The mower's two rear suspension struts push up against a part that sits on the plastic lid of its tub, and that part is your job. Take x rearwards from the rear axle, y from the middle, z up from the lid's flat top.

Each strut ends in an eye 20.6 wide and 24 across, its bolt along x, centred at x 43, y ±102, z −37. The bolts have an 8 mm shoulder, 30 long, whose first 2 mm under the head are relieved and don't bear. The lid's flat top ends at y 66, and its side wall drops away at y 74. The lid offers blind bosses for 3.9 mm screws at x 22 and 64, y ±48. The tail cover above is held to your part by two 2.9 mm screws from below, at x 64, y ±87; its bosses will follow your height. Its inside lies at z 17.5.

A hard landing on one wheel pushes one eye up with 1,000 N. Splashes and grass. 30,000 a year.

The eyes hang 54 mm outside the screws, so a landing bends the part with 1,000 N × 54 mm = 54 N m. A flat 3.5 mm plate would see about 570 MPa beside the screw holes and break. Two cross ribs, 5 mm wide at the foot, 4 at the top and 12 high, bring that down to about 112 MPa, against some 160 MPa yield for A380. They top out at z 15.5, under the tail cover.

One piece spans both struts, so the plate also ties them together. At each end a hood reaches down past the lid and forms a fork. Its cheeks are about 4 mm thick at the bolt and leave 0.4 mm on each side of the eye. The bolt presses on the cheek at its nut with 500/(8 × 4.1) = 15 MPa. At its head the relief leaves about 2.1 mm to bear, which makes 500/(8 × 2.1) = 30 MPa, still far below yield. Both cheeks are reamed in one pass, so the bolt runs straight.

Die casting gives forks, ribs and plate together. Five pockets hollow out each hood, which would otherwise be a solid lump between its cheeks.

The model, in CadQuery:

```python
"""Strut bridge. Here z counts from the ground, and the lid's flat top is at 245."""

from math import radians, tan
import cadquery as cq

BIG, SMALL = 3.9, 2.9  # thread-forming screws
CLEAR = {BIG: 4.4, SMALL: 3.3}
OVERHANG_SCREW = (64, 87)
LID_TOP = 245
STRUT_X = 43
STRUT_HEAD = (102, 208)
CHEEK = (10.5, 14.9)
HOOD_POCKETS, HOOD_FLOOR = 5, (222, 225)
UPPER_CHEEK = [(76, 248.5, 0), (77, 220, 8), (96, 198.5, 6), (108, 198.5, 5), (111.5, 208, 0), (108, 224, 0), (94, 242, 0), (92.5, 248.5, 0)]
HOOD_ROOM = [(65, 190, 0), (65, LID_TOP, 0), (90, LID_TOP, 0), (91, HOOD_FLOOR[0], 0), (125, HOOD_FLOOR[0], 0), (125, 190, 0)]
BRIDGE_PLAN, BRIDGE_PLATE, BRIDGE_SCREWS = [(14, 60, 6), (28, 91, 3), (70, 91.5, 5)], 3.5, [(22, 48), (64, 48)]
BRIDGE_RIB = (5, 12)  # width and height
SHOULDER_SCREW_D = 8  # shoulder diameter, h8


def slope(angle):
    return tan(radians(angle))


def both(half):
    """The whole outline from its right half, where v runs across."""
    return [*half, *((u, -v, r) for u, v, r in reversed(half))]


def across(half):
    """The whole outline from its right half, where u runs across."""
    return [*half, *((-u, v, r) for u, v, r in reversed(half))]


def pairs(places):
    """Each place and its mirror image."""
    return [(x, side * y) for x, y in places for side in (-1, 1)]


def drafted(x0, x1, y0, y1, wide, narrow, angle=1):
    """A block between two levels with draft between them."""
    inset = abs(narrow - wide) * slope(angle)
    return (
        cq.Workplane("XY", origin=((x0 + x1) / 2, (y0 + y1) / 2, wide))
        .rect(x1 - x0, y1 - y0)
        .workplane(offset=narrow - wide)
        .rect(x1 - x0 - 2 * inset, y1 - y0 - 2 * inset)
        .loft(ruled=True)
    )


def prism(corners):
    """A side view (y, z, corner radius) drawn out across the strut."""
    body = (
        cq.Workplane("YZ", origin=(STRUT_X - 20, 0, 0))
        .polyline([(y, z) for y, z, _ in corners])
        .close()
        .extrude(40)
    )
    for y, z, r in corners:
        if r:
            body = body.edges(cq.selectors.NearestToPointSelector((STRUT_X, y, z))).fillet(r)
    return body


top, (inner, outer), low = LID_TOP + BRIDGE_PLATE, CHEEK, STRUT_HEAD[1] - 11
pitch = (2 * inner + 1.3) / HOOD_POCKETS
downward = cq.Plane(origin=(0, 0, top), xDir=(1, 0, 0), normal=(0, 0, -1))

# Hood around the strut head
room = drafted(STRUT_X - inner - 0.4, STRUT_X + inner + 0.4, 60, 130, low, top).intersect(prism(HOOD_ROOM))
hood = (
    drafted(STRUT_X - outer - 0.6, STRUT_X + outer + 0.6, 60, 130, top, low)
    .intersect(prism(UPPER_CHEEK))
    .cut(room)
)
for k in range(HOOD_POCKETS):
    x = STRUT_X + pitch * (k - HOOD_POCKETS // 2)
    hood = hood.cut(
        drafted(x - pitch / 2 + 0.65, x + pitch / 2 - 0.65, 94.5, 115, UPPER_CHEEK[-2][1], HOOD_FLOOR[1], 1.5)
    )

# Plate, its rounded plan drawn in with draft towards the lid
plan = both(BRIDGE_PLAN)
blank = (
    cq.Workplane("XY", origin=(0, 0, top))
    .polyline([(x, y) for x, y, _ in plan])
    .close()
    .extrude(-BRIDGE_PLATE)
)
for x, y, r in plan:
    blank = blank.edges(cq.selectors.NearestToPointSelector((x, y, top - BRIDGE_PLATE / 2))).fillet(r)
rim = blank.faces(">Z").wires().val()
bridge = cq.Workplane(downward).add(rim).toPending().extrude(BRIDGE_PLATE, taper=2)

# Ribs
rib_side = prism(across([(91, top - 1, 0), (70, top + BRIDGE_RIB[1], 10)]))
for x in (inner + 2.2, -inner - 2.2):
    rib = drafted(
        STRUT_X + x - BRIDGE_RIB[0] / 2, STRUT_X + x + BRIDGE_RIB[0] / 2, -95, 95,
        top - 1, top + BRIDGE_RIB[1] + 1, 2,
    ).intersect(rib_side)
    bridge = bridge.union(rib)

bridge = bridge.union(hood).union(hood.mirror("XZ"))

# Screw holes, narrowing downward
for places, d in ((BRIDGE_SCREWS, CLEAR[BIG] + 0.4), ([OVERHANG_SCREW], CLEAR[SMALL] + 0.3)):
    bridge = bridge.cut(
        cq.Workplane(downward).pushPoints(pairs(places)).circle(d / 2).extrude(5, taper=3)
    )

# Shoulder screws through the cheeks
bridge = bridge.cut(
    cq.Workplane("YZ", origin=(STRUT_X - outer - 1, 0, 0))
    .pushPoints([(-STRUT_HEAD[0], STRUT_HEAD[1]), STRUT_HEAD])
    .circle(SHOULDER_SCREW_D / 2)
    .extrude(2 * outer + 2)
)

result = bridge
```
